- What it does: clamps a top jaw onto a toothed master jaw in a lathe chuck, and keys it sideways against the cutting torque.
- Heights are from the chuck's face.
- Master jaw slot: 16 mm wide at the top; below the lips, 24 mm wide from -8 to -17, with floor corners chamfered 3.5 mm. It is open at the rim.
- Top jaw: 16 mm groove, its floor at +6.6.
- Two M12 x 30 screws, 30 mm apart; their heads seat at +14.6, so their tips reach -15.4. The inner one is 67 mm from the axis with the jaw open.
- A cover ends 46.5 mm from the axis. The jaw closes by 4.4 mm and may be reset 4.5 mm further inward.
- The grip, 37 kN, acts 21 mm above the teeth and tries to lift the top jaw off.
- 6,000 a year, in coolant.

Both screws pull on this one piece, so thread length comes first. The nut is 22 mm high, from -16 to +6, and the M12 screws engage over 21 mm, ending 0.6 mm short of the sole so that they can't jack against the slot's floor.

The upper part is a 15.97 mm tongue. It fits slot and groove with 0.03 mm of play, so the nut itself keys the top jaw. The head is 23 mm wide and 8 mm thick, which gives about 3.5 mm of bearing under each lip. Chamfers of 3 mm clear the slot's corners.

At 52 mm long it leaves 11 mm beyond each screw's centre, and its inner end still clears the cover by 0.6 mm at the innermost setting. The section is the same from end to end, so it can be milled as a long bar and cut up. I use heat-treated 42CrMo4 for the threads and lips, blackened against rust.

The model, in build123d:

```python
"""T-nut."""

from build123d import *

SLOT_W, JAW_SCREW, SCREW_PITCH = 16, 12, 30
JAW_END = 127
TEE_TOP = -8
SCREW_XS = (JAW_END - 2 * SCREW_PITCH, JAW_END - SCREW_PITCH)
TNUT_L, TNUT_W, TNUT_HEAD, TNUT_TOP, TNUT_CHAMFER, TONGUE_PLAY = 52, 23, 8, 6, 3, 0.03


def both_sides(half):
    """A symmetric outline from its half at +u."""
    return half + [(-u, v) for u, v in reversed(half)]


TONGUE_W, TNUT_SOLE = SLOT_W - TONGUE_PLAY, TEE_TOP - TNUT_HEAD

tongue, sole = TONGUE_W / 2, TNUT_SOLE
with BuildPart() as p:
    with BuildSketch(Plane.YZ.offset(sum(SCREW_XS) / 2)):
        Polygon(*both_sides([(TNUT_W / 2 - TNUT_CHAMFER, sole), (TNUT_W / 2, sole + TNUT_CHAMFER),
                             (TNUT_W / 2, TEE_TOP), (tongue, TEE_TOP), (tongue, TNUT_TOP)]), align=None)
    extrude(amount=TNUT_L / 2, both=True)
    with Locations(*[(x, 0, TNUT_TOP) for x in SCREW_XS]):
        Hole(JAW_SCREW / 2)

result = p.part
```
